Inside a low towing vehicle this upright wall carries the tow pin's housing, which a cart can jerk rearward with 3 kN at 398 mm above the floor. Heights are from the floor and widths from the centre line: side walls at ±283 with flanges that turn in to ±257 at 364 to 368, a deck lid at 368, M10 housing screws at ±22 and 287.5 and 337.5 with the housing's foot bearing at 265, two M12 sensors at 0 and 185 and 235, grommets for 64 mm holes at ±240 and 255, and M6 bracket screws at ±30 and 105. Two upright ribs, 94 mm apart inside, and a crossbar at their top are welded to its front; keep 50 mm off the floor, for 40 vehicles a year.

The jerk tips the housing about its foot: 3 kN x 133 mm = 399 Nm. The upper screws take most of it, about 2.5 kN each. They stand 25 mm inside the ribs, so the wall between the ribs sees roughly 2.5 kN x 25 mm = 63 Nm. If 100 mm of its height shares that, a 6 mm plate carries 104 N/mm², an estimate to be tested. The ribs take the rest, so the whole wall needn't be thicker.

S235 welds readily to the side walls. The outline and the large holes come from the laser, and drilling finishes the screw holes. The bracket's two, drawn at 6 mm, are drilled 5 mm and tapped M6, as its screws have no nuts.

The plate is 566 mm wide and starts 60 mm above the floor. Its top steps down to 358 beyond ±253, to pass under the flanges, and rises to 368 between them, where it carries the lid.

CAD program (FreeCAD, mm):

```python
"""Pin bulkhead, drawn lying flat: x from the centre line, y up from the floor, z forward from the rear face, which carries the pin's housing."""

import FreeCAD as App
import Part
from FreeCAD import Vector

BODY_W = 580
SKIRT_Z = 60
DECK_Z = 370
COVER_T, COVER_GAP, WALL_T, FLANGE_W, BULK_T = 2, 1, 4, 30, 6
HALF = BODY_W / 2 - COVER_T - COVER_GAP  # outside of a side wall
INSIDE, TOP_Z = HALF - WALL_T, DECK_Z - COVER_T
WAY_X = 240
WAY_Z = 255
WAY_D = 64
READER_HOLES = 60
PIN_STROKE = 50
PIN_BLOCK_Z = 265
PIN_BLOCK_H = 95
PIN_BOLTS = (44, 50)
CRANK_Z = 225
THROW = 26
ROLLER_D = 22
ROLLER_FREE = 2
DISC_T = 6
DISC_TOP = CRANK_Z + THROW - ROLLER_D / 2 - ROLLER_FREE
SWITCH_ZS = (DISC_TOP - DISC_T / 2, DISC_TOP - DISC_T / 2 - PIN_STROKE)
CLEAR = {3: 3.4, 4: 4.5, 5: 5.5, 6: 6.6, 8: 9, 10: 11}


def symmetric(*corners):
    """A polygon from its half at +x."""
    points = [Vector(x, y, 0) for x, y in corners]
    points += [Vector(-x, y, 0) for x, y in reversed(corners)]
    return Part.Face(Part.makePolygon(points + points[:1]))


def grid(across, along, at=(0, 0)):
    return [(at[0] + i * across / 2, at[1] + j * along / 2) for i in (-1, 1) for j in (-1, 1)]


def drill(plate, thickness, *drilled):
    """A plate with through holes, given as (diameter, points)."""
    holes = [
        Part.makeCylinder(diameter / 2, thickness + 2, Vector(x, y, -1))
        for diameter, points in drilled
        for x, y in points
    ]
    return plate.cut(holes)


WAYS = [(-WAY_X, WAY_Z), (WAY_X, WAY_Z)]
PIN_FIXINGS = grid(*PIN_BOLTS, (0, PIN_BLOCK_Z + PIN_BLOCK_H / 2))
READER_FIXINGS = [(-READER_HOLES / 2, 105), (READER_HOLES / 2, 105)]


def bulkhead_shape():
    """Passes under the walls' flanges and carries the deck lid between them."""
    step = HALF - FLANGE_W - 4
    face = symmetric((INSIDE, SKIRT_Z), (INSIDE, TOP_Z - 10), (step, TOP_Z - 10), (step, TOP_Z))
    plate = face.extrude(Vector(0, 0, BULK_T))
    top_corners = [
        e for e in plate.Edges
        if abs(abs(e.CenterOfMass.x) - step) < 0.01 and abs(e.CenterOfMass.y - TOP_Z) < 0.01
        and abs(e.CenterOfMass.z - BULK_T / 2) < 0.01
    ]
    return plate.makeFillet(3, top_corners)


result = drill(
    bulkhead_shape(),
    BULK_T,
    (WAY_D, WAYS),
    (CLEAR[10], PIN_FIXINGS),
    (12.3, [(0, z) for z in SWITCH_ZS]),
    (6, READER_FIXINGS),
)
Part.show(result)
```
